Inside the lathe's headstock, one shaft carries the two sliding gears that choose the feed's direction and its coarse or fine range. Distances are from the outer face of the headstock's left wall.

Two 6004 bearings (20 x 42 x 12) sit at 0 to 12 and 135 to 147 mm; a cover and a housing shoulder stop them from moving outward. Beyond the second there is no further support.

Both gears are 36.4 mm long, with 20.05 mm bores and 6 mm keyways, and slide 27 mm. The first works between 44 and 108 mm, the second between 157 and 221 mm. The first already lies in the housing when the shaft, with that gear's key, is pushed in from the left; the second goes on from the right.

The torque reaches 37 N m. The second gear's teeth push sideways with up to 880 N, at 215 mm. Speed is up to 3,300 rpm, in oil. 300 a year, please.

The hard part is the free end: the second gear reaches 74 mm beyond the last bearing, and its teeth bend the shaft there.

The shaft is C45, turned and ground, 20 mm thick and 223 mm long, so it ends just past the second gear's stroke. A critical place is the near end of the outer key seat. Counting only the 16.5 mm core, bending gives 880 N x 54 mm / 441 mm³ = 108 N/mm² and torsion 37,000 / 882 = 42 N/mm², which C45 carries.

There are no shoulders, because the shaft must pass through the first gear from the left and take the second from the right. Two circlips in 19 mm grooves, on the inner sides of the bearings, locate it instead. The bearing seats are 0.01 mm larger than the rest, and bores of 20.05 mm still slide over them.

Each key seat is 56 mm long and centred on its gear's stroke, so at either end about 33 mm of the gear still lie on the key.

The model, in FreeCAD:

```python
"""Reverse shaft."""

import FreeCAD as App
import Part
from FreeCAD import Vector

KEY = (6, 6, 3.5, 2.8)  # width, height, depth in the shaft, in the hub
BEARING = (20, 42, 12)
CIRCLIP = (19, 1.2, 4, 2.6)  # groove, thickness, lug, back
K5 = 0.01
HEAD_X = (165, 535)
MID_WALL_X = (280, 316)
FEED_SHAFT_END = 388
FEED_SHAFT_CLIPS = (HEAD_X[0] + BEARING[2], MID_WALL_X[1] - 16 - CIRCLIP[1])
LEVER_X = {"reverse lever": 241, "coarse lever": 354}


def keyseat(d, middle, long):
    """A round-ended seat along z, on the +x side of the shaft."""
    width, _, deep, _ = KEY
    x, r = d / 2 - deep, width / 2
    low, high = middle - long / 2, middle + long / 2
    a, b = Vector(x, -r, low + r), Vector(x, r, low + r)
    c, e = Vector(x, r, high - r), Vector(x, -r, high - r)
    wire = Part.Wire([
        Part.Arc(a, Vector(x, 0, low), b).toShape(),
        Part.LineSegment(b, c).toShape(),
        Part.Arc(c, Vector(x, 0, high), e).toShape(),
        Part.LineSegment(e, a).toShape(),
    ])
    return Part.Face(wire).extrude(Vector(deep + 1, 0, 0))


def clip_groove(d, z):
    groove, thick, _, _ = CIRCLIP
    base = Vector(0, 0, z - 0.05)
    ring = Part.makeCylinder(d / 2 + 1, thick + 0.1, base)
    return ring.cut(Part.makeCylinder(groove / 2, thick + 0.1, base))


xs = (HEAD_X[0], FEED_SHAFT_END)
seats = [(LEVER_X["reverse lever"], 56), (LEVER_X["coarse lever"], 56)]
journals = (HEAD_X[0], MID_WALL_X[1] - 16)
clips = FEED_SHAFT_CLIPS

# both ends are chamfered
shaft = Part.makeCylinder(10, xs[1] - xs[0])
shaft = shaft.makeChamfer(0.5, [e for e in shaft.Edges if isinstance(e.Curve, Part.Circle)])

for x in journals:
    shaft = shaft.fuse(Part.makeCylinder((20 + K5) / 2, 11, Vector(0, 0, x + 0.5 - xs[0])))
shaft = shaft.removeSplitter()

for x in clips:
    shaft = shaft.cut(clip_groove(20, x - xs[0]))
for middle, long in seats:
    shaft = shaft.cut(keyseat(20, middle - xs[0], long))

result = shaft
Part.show(result)
```
